Under a drone's nose we need the lower half of the electronics housing, 1,000 a year.

Datum: middle of the frame's front face, at the beams' underside; forward and up are positive.
- The frame's face carries a 3 mm foam gasket, 9 mm high along the bottom and 36 wide up both sides, out to ±196. Leads come through the face at ±134 across, 30 up.
- A metal deck reaches 93 forward with its underside at -2. It is 166 mm wide at the frame's face, and widens evenly to 220 at 9 forward. Screws of 2.9 mm come down through it at ±78 across, 24 and 74 forward.
- The upper cover meets this piece at 50 up. Its corners are at ±90 across, 141 forward; ±160, 103; ±178, 45; ±207, 21. Its 2.9 mm screws come down at ±193, 12; ±127, 110; and 0, 131.
- A camera, 70 mm wide, sits outside at 128 forward, 16 up, and looks 25° below level. It needs an 11 mm lead hole and a 3 mm hole 11 mm beside it.

Spray and rinsing water must stay out. It slides in from the front under the deck, and is then lifted against it.

A light pan with many screw points suits injection moulding. PC-ABS is tough enough for knocks at 2 mm wall.

The floor lies 17 mm below the beams, which gives room under the deck. The rim at the back stands 10 mm above the deck's underside, so the pan slides in 15 mm low and is then lifted. Two 4 mm drains in the floor let out what water still gets in. Left open, they would let a rinsing jet in from below, so each has a rubber plug, which stays in for flight and rinsing and is pulled out afterwards to drain the pan. The side walls follow the cover's outline with 1.5° of draft. At the back the wall is notched for deck and leads, and the rim that is left squeezes the 3 mm gasket to 1.5 mm at the seam. As this wall has 1° of draft, it is 2.4 mm at the beams' underside: a squeeze of a fifth, about the least at which such foam seals.

The notch alone would let water in: it is ±103 wide where the deck is at most ±96, which leaves a gap about 7 mm wide and 2 mm high on each side, and a 0.2 mm slit under the deck. A 6 mm bead of neutral silicone closes them. It is laid from behind once the pan is screwed on, along the notch's lower edge and 5 mm past each end, and pressed up against deck and frame. Beside the deck it has to reach the frame's metal, 2.4 mm back and 2.2 mm up, or 3.3 mm across: a 4 mm bead would barely lap it, and silicone can't be trusted to hold on the foam. The silicone is an alkoxy type, as oxime types can crack polycarbonate. Whoever takes the pan off cuts the bead, and lays a new one afterwards.

Along the seam the inner half of the wall stands up 2.5 mm as a lip inside the cover, so that running water has to climb. Five bosses take the cover's screws and four the deck's, in 2.4 mm pilot holes. The tall bosses are cored from below against sink marks.

The camera has a recess in the front with a face tilted by 25°. Its two holes are drilled afterwards, as they lie across the mould's pull.

The part in build123d (millimetres):

```python
"""Nose shell, in the drone's coordinates: the brief's datum lies at x = 0, y = -326, z = 538. Forward is -y, up is +z."""

"""Drilled holes are listed as (mouth, direction, diameter, depth); "point" after these would end one in the drill's cone."""

import math
from functools import cache
from build123d import *

DRAFT = 1
CAST_DRAFT = 1.5
SIDES = (1, -1)  # left, right
FRAME_Z = 568
BEAM_H = 60
BEAM_END = 326
BEAM_LOW = FRAME_Z - BEAM_H / 2
COVER_WALL, SEAM_Z, COVER_X = 2, 588, 207
COVER_BACK = BEAM_END + 1.5
NOSE_RIM = [(90, -467), (160, -429), (178, -371), (COVER_X, -347)]
NOSE_PLAN = [*NOSE_RIM, (COVER_X, -231), (163, -220), (134, -235), (112, -273)]
NOSE_SCREWS = [(193, -338), (-193, -338), (127, -436), (-127, -436), (0, -457)]
CHIN_Z, CHIN_KNEE = 521, 565
CHIN_FACETS = [[(0, -466.5, CHIN_KNEE), (90, -466.5, CHIN_KNEE), (84, -443, CHIN_Z)], [(90, -466.5, CHIN_KNEE), (160, -428.5, CHIN_KNEE), (84, -443, CHIN_Z)],
               [(178, -371, 586), (160, -429, 586), (156, -384, CHIN_Z)]]
CAMERA_BAY, CAMERA_Y, CAMERA_Z = [(54, 510), (51, 557), (38, 571)], -454, 554
CAMERA_TILT = 25
TAIL_RIM = [(100, 440), (160, 404), (COVER_X, 350)]
TAIL_PLAN = [*TAIL_RIM, (COVER_X, 339.5), (193, 325.5), (193, 270.5), (111, 270.5), (109, 273), (105, 273), (103, 270.5), (87, 270.5), (84, 273)]
SHELL_DRAINS = [(-110, 338), (110, 338)]  # each has a rubber plug, which is out only to drain the pan
LIP_H = 2.5
CAMERA_HOLES = [(0, 11), (-11, 3)]
DECK_T = 2
BELLY_BOSSES = [(x, y) for x in (-78, 78) for y in (350, 400)]


def at(place, *point):
    return (place * Pos(*point)).position


def way(place, *direction):
    return at(place, *direction) - place.position


def slope(degrees):
    return math.tan(math.radians(degrees))


CAMERA = Pos(0, CAMERA_Y, CAMERA_Z) * Rot(CAMERA_TILT - 90, 0, 0)


def outline(points, plane=Plane.XY, inset=0):
    """A polygon as a sketch; a third number at a corner is its radius."""
    flat = [p[:2] for p in points]
    if sum(a[0] * b[1] - a[1] * b[0] for a, b in zip(flat, flat[1:] + flat[:1])) < 0:
        flat.reverse()
    with BuildSketch(plane) as shape:
        Polygon(*flat, align=None)
        for x, y, r in (p for p in points if len(p) == 3):
            fillet(shape.vertices().sort_by_distance((x, y, 0))[0], r)
        if inset:
            offset(amount=-inset, kind=Kind.INTERSECTION)
    return shape.sketch


def both(half):
    """A symmetric outline from its half."""
    return [*half, *((-p[0], *p[1:]) for p in reversed(half))]


def rod(a, b, d, draft=0):
    """A round from a to b, d across at a; it narrows by the draft."""
    way = Vector(b) - Vector(a)
    plane = Plane(Vector(a), z_dir=way)
    if draft:
        return Solid.make_cone(d / 2, d / 2 - way.length * math.tan(math.radians(draft)), way.length, plane)
    return Solid.make_cylinder(d / 2, way.length, plane)


def prism(sketch, amount, draft=0, both_ways=False):
    with BuildPart() as block:
        extrude(sketch, amount, taper=draft, both=both_ways)
    return block.part


def across(points, plane=Plane.YZ, inset=0):
    """A side or front outline drawn right through the product."""
    return prism(outline(points, plane.offset(-600), inset), 1200)


def facets(triples, inside, inset=0):
    """Planes through three points each, on both sides, that face away from a point inside."""
    for triple in triples:
        for s in SIDES:
            a, b, c = (Vector(s * x, y, z) for x, y, z in triple)
            normal = (b - a).cross(c - a).normalized()
            normal *= math.copysign(1, normal.dot(a - Vector(inside)))
            if s > 0 or abs(normal.X) > 1e-6:
                yield Plane(a - normal * inset, z_dir=normal)


def common(first, *others, cuts=()):
    with BuildPart() as block:
        add(first)
        for other in others:
            add(other, mode=Mode.INTERSECT)
        for plane in cuts:
            split(bisect_by=plane, keep=Keep.BOTTOM)
    return block.part


def skirt(plan, wall, up):
    """The drafted wall of a cover, from the seam up or down; the room in it reaches past the seam."""
    points = both(plan) if up > 0 else [(x, -y) for x, y in both(plan)]
    plane = Plane((0, 0, SEAM_Z - up * bool(wall)), x_dir=(1, 0, 0), z_dir=(0, 0, up))
    top = outline(points, plane, wall).face().outer_wire()
    with BuildPart() as block:
        extrude(Face(top), 90, dir=(0, 0, up))
        draft(block.faces().filter_by(Axis.Z, reverse=True), plane, CAST_DRAFT)
    return block.part


def seam_lip(end, play=0):
    """The inner half of a shell's wall stands up in a rebate of its cover."""
    plan, seam = both(NOSE_PLAN if end < 0 else TAIL_PLAN), Plane.XY.offset(SEAM_Z)
    with BuildPart() as lip:
        extrude(outline(plan, seam, COVER_WALL / 2 - play), LIP_H + 2 * play)
        extrude(outline(plan, seam, COVER_WALL + 5 * play), 2 * LIP_H, mode=Mode.SUBTRACT)
        split(bisect_by=Plane((0, end * (COVER_BACK + 4 - play), 0), z_dir=(0, end, 0)))
    return lip.part


def pan(end, wall):
    """Floor and back of a lower shell."""
    return [Plane((0, 0, CHIN_Z + wall), z_dir=(0, 0, -1)), Plane((0, end * (COVER_BACK + wall), SEAM_Z), z_dir=(0, -end, -slope(DRAFT)))]


@cache
def chin_body(wall=0):
    with BuildPart() as chin:
        add(common(skirt([*NOSE_RIM[:2], (200, -300)], wall, -1), cuts=facets(CHIN_FACETS, (0, -350, 560), wall)))
        add(skirt([(120, -419), NOSE_RIM[3], (COVER_X, -338.5), (168.5, -300)], wall, -1))
        bay = Plane(CAMERA).offset(wall)
        add(common(across(both(CAMERA_BAY), Plane.XZ, -wall), cuts=[bay]), mode=Mode.SUBTRACT)
    return common(chin.part, cuts=pan(-1, wall))


def deck_notch(end):
    """What the deck and the leads take from the back of a lower shell; the rim that is left presses on the web's gasket.
    A bead of silicone closes the gaps under and beside the deck."""
    front = both([(103, BEAM_LOW - DECK_T - 0.2), (103.3, BEAM_LOW + 8), (186, BEAM_LOW + 8), (187, 600)])
    return across([(end * 300, BEAM_LOW - 3), (end * (COVER_BACK + 3.2), BEAM_LOW - 3), (end * (COVER_BACK + 3.8), 600), (end * 300, 600)]) & across(front, Plane.XZ)


def shell_room(body, end, screws):
    under_deck = BEAM_LOW - DECK_T
    with BuildPart() as room:
        add(body(COVER_WALL))
        add(deck_notch(end))
        add([rod((x, y, SEAM_Z), (x, y, 510), 7, -0.6) for x, y in screws], mode=Mode.SUBTRACT)
        add([rod((x, end * y, under_deck), (x, end * y, 510), 6, -DRAFT) for x, y in BELLY_BOSSES], mode=Mode.SUBTRACT)
        add([rod((x, y, SEAM_Z), (x, y, SEAM_Z - (9 if x else 16)), 2.4, 0.6) for x, y in screws])
        add([rod((x, end * y, under_deck), (x, end * y, under_deck - 11), 2.4, 0.6) for x, y in BELLY_BOSSES])
        add([rod((x, end * y, under_deck), (x, end * y, CHIN_Z), 5, 2) for x, y in SHELL_DRAINS])
    return room.part


def boss_bores(screws):
    """The tall bosses are cored from below; the short one over the camera isn't."""
    return [rod((x, y, SEAM_Z - 11), (x, y, 510), 3.6, -0.6) for x, y in screws if x]


def lower_shell(body, end, screws):
    with BuildPart() as shell:
        add(body())
        add(shell_room(body, end, screws), mode=Mode.SUBTRACT)
        add(boss_bores(screws), mode=Mode.SUBTRACT)
        add(seam_lip(end))
    return shell.part


def camera_holes():
    return [(at(CAMERA, x, 0, -1), way(CAMERA, 0, 0, 1), d, 10) for x, d in CAMERA_HOLES]


blank = lower_shell(chin_body, -1, NOSE_SCREWS)
holes = camera_holes()

with BuildPart() as part:
    add(blank)
    for mouth, along, d, depth, *how in holes:
        floor = Vector(mouth) + Vector(along) * depth
        add(rod(mouth, floor, d), mode=Mode.SUBTRACT)
        if how == ["point"]:
            add(Solid.make_cone(d / 2, 0, 0.3 * d, Plane(floor, z_dir=along)), mode=Mode.SUBTRACT)

result = part.part
```
